- Job: close a service window at the rear of a robot's base and carry the small board whose cell keeps the axis positions. Cover and board must come off together while the main plug beside them stays in.
- Datum: centre of the window, which is 44 mm wide and 92 high, in a 4 mm steel plate.
- The plate has four M4 threads on 40 × 103 mm. A 1 mm rubber gasket lies between.
- The board is 40 × 88 mm. It hangs inside on four standoffs, 32 × 80 mm apart, whose M3 studs are 3 mm long.
- Room on the plate from the datum: 30 mm left, 33 right, 59 below, 70 above. About 38 mm out from the plate, the main plug's locking pegs narrow the right side to 29 mm.
- Indoors, cardboard dust; no load but handling.
- 300 a year.

The board has to leave through the window on the back of its cover, so the cover is a flat plate that overlaps the opening all round. At 56 × 114 mm it leaves a gasket band 6 mm wide at the sides and 11 at the ends, where the four 4.5 mm screw holes sit clear of the window. It stays inside the room left by the main plug and the other fittings. Drawn straight back, it passes the plug's locking pegs by 1 mm.

It is laser cut from 4 mm mild steel S235 and painted. That thickness takes the standoffs' 3 mm studs in tapped M3 holes without their tips showing outside, and gives the gasket a stiff face. The laser cuts the outline with its 4 mm corners; the small threads are drilled and tapped in a jig. No bend or weld is needed.

CAD program (FreeCAD, mm):

```python
"""Battery cover. It comes off with the battery board on it, while the main connector stays plugged in."""

import FreeCAD as App
import Part
from FreeCAD import Vector

CLEAR = {3: 3.4, 4: 4.5, 5: 5.5, 6: 6.6, 8: 9, 10: 11}
PLATE_THICK = 4
BATTERY_BOARD = (88, 40)
BOARD_MARGIN = 4
BATTERY_COVER = (56, 114)
BATTERY_SCREWS = (40, 103)


def corners_of(wide, high, z):
    return [Vector(a * wide / 2, b * high / 2, z) for a, b in ((1, 1), (-1, 1), (-1, -1), (1, -1))]


def drill(points, d, depth):
    return [Part.makeCylinder(d / 2, depth, p) for p in points]


def board_holes(size, z):
    return corners_of(size[0] - 2 * BOARD_MARGIN, size[1] - 2 * BOARD_MARGIN, z)


BATTERY_COVER_HOLES = drill(corners_of(*BATTERY_SCREWS, 0), CLEAR[4], PLATE_THICK)
BATTERY_BOARD_THREADS = drill(board_holes(BATTERY_BOARD[::-1], 0), 3, PLATE_THICK)

wide, high = BATTERY_COVER
cover = Part.makeBox(wide, high, PLATE_THICK, Vector(-wide / 2, -high / 2, 0))
upright = [e for e in cover.Edges if e.BoundBox.ZLength > PLATE_THICK / 2]
cover = cover.makeFillet(4, upright)
cover = cover.cut(BATTERY_COVER_HOLES + BATTERY_BOARD_THREADS)

result = cover
Part.show(result)
```
